Under a tugger swivels a drive unit, which must stop at 90° to either side; the same part holds two rubber blocks that limit the unit's rocking. Datum is the swivel axis, with y to the rear. The plate is clamped on an 80 mm yoke with a 55 mm spigot, by six M5 screws on a 65 mm circle, at 0°, 45°, 135°, 180°, 225° and 315° from x. Two fixed posts, 14 mm across, stand at x = ±73, 17 mm behind the axis. The blocks, 25 mm across with M6 threads, hang below at x = ±54 and push up with about 1 kN. A gear lies on top and a pinion passes 1 mm above, so nothing may stand proud there. The tyres can turn the unit into a post with 78 Nm. 300 a year, about 150 mm above the floor.

Both jobs lie in one plane, so one flat plate does them: 10 mm S235, laser-cut and zinc plated against rust.

An arm points forward and meets a post at each end of the swing. It is 20 mm wide, because half of it plus the post's radius makes the 17 mm by which the posts are set back; contact then comes at exactly 90°. It reaches 82 mm from the axis, past the post's far side. 78 Nm at 73 mm is 1.07 kN, and 33 mm in, where the arm leaves the 80 mm disc, that bends it with 53 MPa.

Two rounded ears, as wide as the rubber blocks, carry these at x = ±54, outside the yoke. Their M6 screws are countersunk from above, which keeps the face flat for gear and pinion; 10 mm of plate holds the countersink with over 6 mm left under it. The middle is opened to 55.6 mm, so the spigot passes and centres on its own seat further up.

The part in CadQuery (millimetres):

```python
"""Stop plate."""

import math
import cadquery as cq

YOKE_D = 80
BUFFER = (25, 30)
STOP_T = 10
ARM_W = 20
STOP_X = 73
BUFFER_X = 54
RING = (55, 120, 15)
RING_PCD = (65, 105)
CLEAR = {3: 3.4, 4: 4.5, 5: 5.5, 6: 6.6, 8: 9, 10: 11}


def ring(pcd, count, start=0, centre=(0, 0)):
    turns = [math.radians(start + 360 * k / count) for k in range(count)]
    return [(centre[0] + pcd / 2 * math.cos(a), centre[1] + pcd / 2 * math.sin(a)) for a in turns]


INNER_RING_TAPS = ring(RING_PCD[0], 8)
INNER_RING_HOLES = [p for p in INNER_RING_TAPS if abs(p[0]) > 1]  # all but those at 90° and 270°


def sunk(body, size, points):
    """Clearance holes, countersunk for ISO 10642."""
    top = body.faces(">Z").workplane(origin=(0, 0, 0))
    return top.pushPoints(points).cskHole(CLEAR[size], 2 * 1.12 * size, 90)


BUFFERS = [(BUFFER_X, 0), (-BUFFER_X, 0)]

buffer_bar = cq.Workplane("XY").slot2D(2 * BUFFER_X + BUFFER[0], BUFFER[0]).extrude(STOP_T)
arm = (
    cq.Workplane("XY")
    .box(ARM_W, STOP_X + 9, STOP_T, centered=(True, False, False))
    .edges("|Z")
    .fillet(3)
    .translate((0, -STOP_X - 9, 0))
)

plate = (
    cq.Workplane("XY")
    .circle(YOKE_D / 2)
    .extrude(STOP_T)
    .union(buffer_bar)
    .union(arm)
    .faces(">Z")
    .workplane(origin=(0, 0, 0))
    .hole(RING[0] + 2 * 0.3)
    .faces(">Z")
    .workplane(origin=(0, 0, 0))
    .pushPoints(INNER_RING_HOLES)
    .hole(CLEAR[5])
)

result = sunk(plate, 6, BUFFERS)
```
